A hydraulic cylinder pushes a truck's mast forward and back. Its fixed end turns on an upright 25 mm pin. The pin's lower end sits in the chassis floor plate; this part holds the upper end.

Datum: the pin's axis, and the floor plate's top face.
- The cylinder's eye reaches 69 mm above the floor plate and must turn freely under the part through 15°. The cylinder points forward, and from 19° to 34° inward.
- The part is carried by an upright steel plate, whose face passes 74 mm from the axis on its tail side and runs at 38° to the truck's width, forward as it nears the truck's flank.
- The pin has a flat head 70 mm across that rests on top. One M8 screw secures it, 26 mm from the axis, straight toward the truck's tail.
- The cylinder pushes with up to 35 kN and pulls with 23 kN; half comes here.
- Indoor use, 40 a year.

The pin needs a second support above the cylinder's eye, or it would be a cantilever. A flat lug welded to the upright plate gives it, with its underside 70 mm above the floor plate, 1 mm clear of the eye.

I cut it from 20 mm S355 by laser, with the pin hole left undersize, and ream that to 25 only after welding, in line with the floor plate's hole. The pin has just 0.05 mm of play, and the weld can pull the lug by more. Half of 35 kN on 25 x 20 mm is 35 MPa of bearing pressure, so wear and stiffness set the thickness, not strength. The welded edge follows the plate's 38° and is 150 mm long. It lies on both sides of the foot of the perpendicular from the pin, so the push goes into the weld with little twist.

The free edges stay at least 41 mm from the pin's axis, so the 70 mm head is supported all round. The M8 thread goes straight through the plate. The outer corners are rounded to 20 mm.

The part in CadQuery (millimetres):

```python
"""Ram lug. x runs across from the truck's middle, y from its tail to its forks.
The pin's axis stands at RAM_FOOT, and z = 0 is the lug's underside, 70 above the floor plate."""

import cadquery as cq
from math import cos, radians, sin

SKIRT_Y, SKIRT_T, SKIRT_X, SKIRT_ANGLE = 8, 20, 172, 38
RAM_FOOT = (380, 290)
RAM_PIN_D = 25
RAM_PIN_BOLT = 26


def polar(r, angle, u=0, v=0):
    return (u + r * cos(radians(angle)), v + r * sin(radians(angle)))


def skirt_point(run, depth=0):
    """A point in plan on the upright plate (the skirt), so far along it from its bend and so far under its outer face."""
    corner = (SKIRT_X - depth * sin(radians(SKIRT_ANGLE)), SKIRT_Y + depth * cos(radians(SKIRT_ANGLE)))
    return polar(run, SKIRT_ANGLE, *corner)


lug = (
    cq.Workplane("XY")
    .polyline([
        skirt_point(250, SKIRT_T),
        skirt_point(400, SKIRT_T),
        (RAM_FOOT[0] + 25, RAM_FOOT[1] + 45),
        (RAM_FOOT[0] - 50, RAM_FOOT[1] + 35),
    ])
    .close()
    .extrude(20)
    .edges("|Z")
    .edges("<X or >Y")
    .fillet(20)
    .faces(">Z")
    .workplane(origin=(0, 0, 0))
    .pushPoints([RAM_FOOT])
    .hole(RAM_PIN_D)
    .pushPoints([(RAM_FOOT[0], RAM_FOOT[1] - RAM_PIN_BOLT)])
    .hole(8)
)

result = lug
```
